This crank steps a four-slot Geneva wheel by 90° a turn and locks it in between: the wheel is 10 mm thick, its axis is 49.5 mm from the crank's, its tips reach a radius of 35.1 mm, its slots take a 6 mm steel pin at a 35 mm throw, and its hollow flanks have a radius of 27.15 mm. With the wheel's underside as datum, a motor shaft of 8 mm with a flat comes up to −7 mm from a plate whose face is at −17 mm, a screw head on the wheel's axis hangs down to −4 mm within a radius of 7.5 mm, and a sensor face at −9 mm, 35 mm from the crank's axis on the side away from the wheel, must find the pin there. The motor gives 1.8 N m and peaks at 4 N m at 30 rpm, and the shop makes five cranks a year.

Arm, locking disc and hub have to keep their places to one another, so I mill them as one piece from 6061-T6, in three set-ups.

The locking disc has a radius of 27 mm, 0.15 mm less than the wheel's flanks, and is 12 mm high, so it covers the wheel's full thickness. A cut of 37 mm radius round the wheel's axis lets the 35.1 mm tips swing through.

The arm is 6 mm thick and lies 2 mm under the wheel. Its end reaches 41 mm, which stays 1 mm clear of the washer and screw on the wheel's axis. The pin is pressed into a hole reamed 0.02 mm under size that goes right through, so the sensor sees steel from below. At the motor's peak the pin carries 4 / 0.035 = 114 N in mid-step. If the wheel jams earlier, the lever is shorter: 10° after the pin enters its slot it is 6.7 mm, and the pin carries 4 / 0.0067 = 597 N. At 7 mm above the arm that bends it with 597 × 7 / 21.2 = 197 MPa. Nearer to the slot's mouth the load climbs further, so after a jam the pin has to be checked for a bend.

The 20 mm hub runs 8 mm down, 1 mm short of the plate, and has an M4 thread for a set screw on the shaft's flat.

The model, in CadQuery:

```python
"""Index crank. z = 0 is the arm's top, 2 mm under the wheel's underside; the pin lies on +x."""

import math
import cadquery as cq

PIN_GRIP = 0.02  # a pressed dowel's hole is reamed so much under size
CRANK_R = 35
CRANK_PIN = 6
LOCK_R = 27
GENEVA_C = CRANK_R * math.sqrt(2)
CRANK_ARM_T, CRANK_LOCK_H, CRANK_HUB, CRANK_HUB_L, CRANK_RELIEF = 6, 12, 20, 8, 37
GEAR_MOTOR_SHAFT = 8


def polar(radius, degrees):
    return radius * math.cos(math.radians(degrees)), radius * math.sin(math.radians(degrees))


def crank_arm():
    lean = math.degrees(math.acos((LOCK_R - CRANK_PIN) / CRANK_R))
    big_x, big_y = polar(LOCK_R, lean)
    small_x, small_y = polar(CRANK_PIN, lean)
    small_x += CRANK_R
    return (
        cq.Workplane("XY")
        .moveTo(big_x, big_y)
        .threePointArc((-LOCK_R, 0), (big_x, -big_y))
        .lineTo(small_x, -small_y)
        .threePointArc((CRANK_R + CRANK_PIN, 0), (small_x, small_y))
        .close()
        .extrude(-CRANK_ARM_T)
    )


def crank_lock():
    # the wheel's tips swing through here
    relief = cq.Workplane("XY").center(GENEVA_C, 0).circle(CRANK_RELIEF).extrude(CRANK_LOCK_H)
    return cq.Workplane("XY").circle(LOCK_R).extrude(CRANK_LOCK_H).cut(relief)


CRANK_SET = -CRANK_ARM_T - CRANK_HUB_L / 2

hub = cq.Workplane("XY", origin=(0, 0, -CRANK_ARM_T)).circle(CRANK_HUB / 2).extrude(-CRANK_HUB_L)
set_screw = cq.Workplane("YZ", origin=(0, 0, CRANK_SET)).circle(2).extrude(CRANK_HUB / 2)

crank = (
    crank_lock()
    .union(crank_arm())
    .union(hub)
    .copyWorkplane(cq.Workplane("XY", origin=(0, 0, CRANK_LOCK_H)))
    .pushPoints([(0, 0)])
    .hole(GEAR_MOTOR_SHAFT)
    .pushPoints([(CRANK_R, 0)])
    .hole(CRANK_PIN - PIN_GRIP)
    .cut(set_screw)  # M4 on the shaft's flat
)

result = crank
```
